Fumes from a casting die pass from a sliding hood into a fixed duct box. We need the fixed passage between them, over which the hood slides.

Distances count from the die's parting line, heights from the deck. A floor plate, 520 mm wide, has its top at 928 mm and runs from 570 to 1,010 mm, where the duct box's upright face stands. The opening in that face is 450 x 99 mm, between heights 978 and 1,077 mm. The hood's skin is open below, 532 mm wide inside, with its roof's underside at 1,093 mm and its lower edges at 910 mm. Drawn back, it spans 425 to 930 mm; it then moves 480 mm toward the dies. It must never part from the passage. Below the floor plate, from 862 mm outward, stands a guard 524 mm wide, with its top at 915 mm. Four M12 screws hold the floor, at 590 and 880 mm, 190 mm each side of the middle; a driver must reach them. Ten a year, hot fumes.

With the hood fully forward, its rear edge stands at 930 - 480 = 450 mm. The throat therefore begins at 425 mm, which keeps a 25 mm lap at the worst place, and ends at the duct box, 585 mm further on.

Its section is an upturned U, 510 mm wide with its top at 1,085 mm. The hood passes it with 11 mm at each side and 8 mm above. Its skin hangs below the floor plate, though, and passes that plate's edges with (532 - 520) / 2 = 6 mm at each side and, drawn back, the guard with (532 - 524) / 2 = 4 mm. This last is the least gap, and still enough for a welded frame that isn't quite true. Inside, 504 x 154 mm is well above the opening it feeds.

One 3 mm S235 sheet, cut and folded twice, makes it; the floor and the duct box's face stiffen it once welded on. The floor's screws end up inside, so four 24 mm holes in the roof stand above them for the driver. Together they are about 2% of the passage, a small leak.

The model, in CadQuery:

```python
"""Throat."""

import cadquery as cq

SHEET = 3
BEND_R = 4
THICK = 40
HEAD_SPAN, HEAD_TOP = (570, 900), 920
LINTEL_BOLT_Y = 190
HOOD_STROKE = 480
SKIN_END = 930
THROAT_W, THROAT_TOP, THROAT_FLOOR_T = 255, 1085, 8
THROAT_X = SKIN_END - HOOD_STROKE - 25  # its roof and walls still lap the skin of the hood at full stroke
PLENUM_X = 1010

THROAT_Z = HEAD_TOP + THROAT_FLOOR_T
LINTEL_X = (HEAD_SPAN[0] + THICK / 2, HEAD_SPAN[1] - THICK / 2)
LINTEL_BOLTS = [(x, side * LINTEL_BOLT_Y) for x in LINTEL_X for side in (-1, 1)]


def arch(half_width, top, radius):
    """A block as long as the throat, with its upper long edges rounded."""
    return (
        cq.Workplane("XY", origin=(THROAT_X, 0, THROAT_Z))
        .box(PLENUM_X - THROAT_X, 2 * half_width, top - THROAT_Z, centered=(False, True, False))
        .edges("|X and >Z")
        .fillet(radius)
    )


def make_throat():
    throat = arch(THROAT_W, THROAT_TOP, BEND_R + SHEET).cut(arch(THROAT_W - SHEET, THROAT_TOP - SHEET, BEND_R))
    # a driver reaches the floor's screws through these
    holes = (
        cq.Workplane("XY", origin=(0, 0, THROAT_TOP))
        .pushPoints(LINTEL_BOLTS)
        .circle(24 / 2)
        .extrude(-SHEET)
    )
    return throat.cut(holes)


result = make_throat()
```
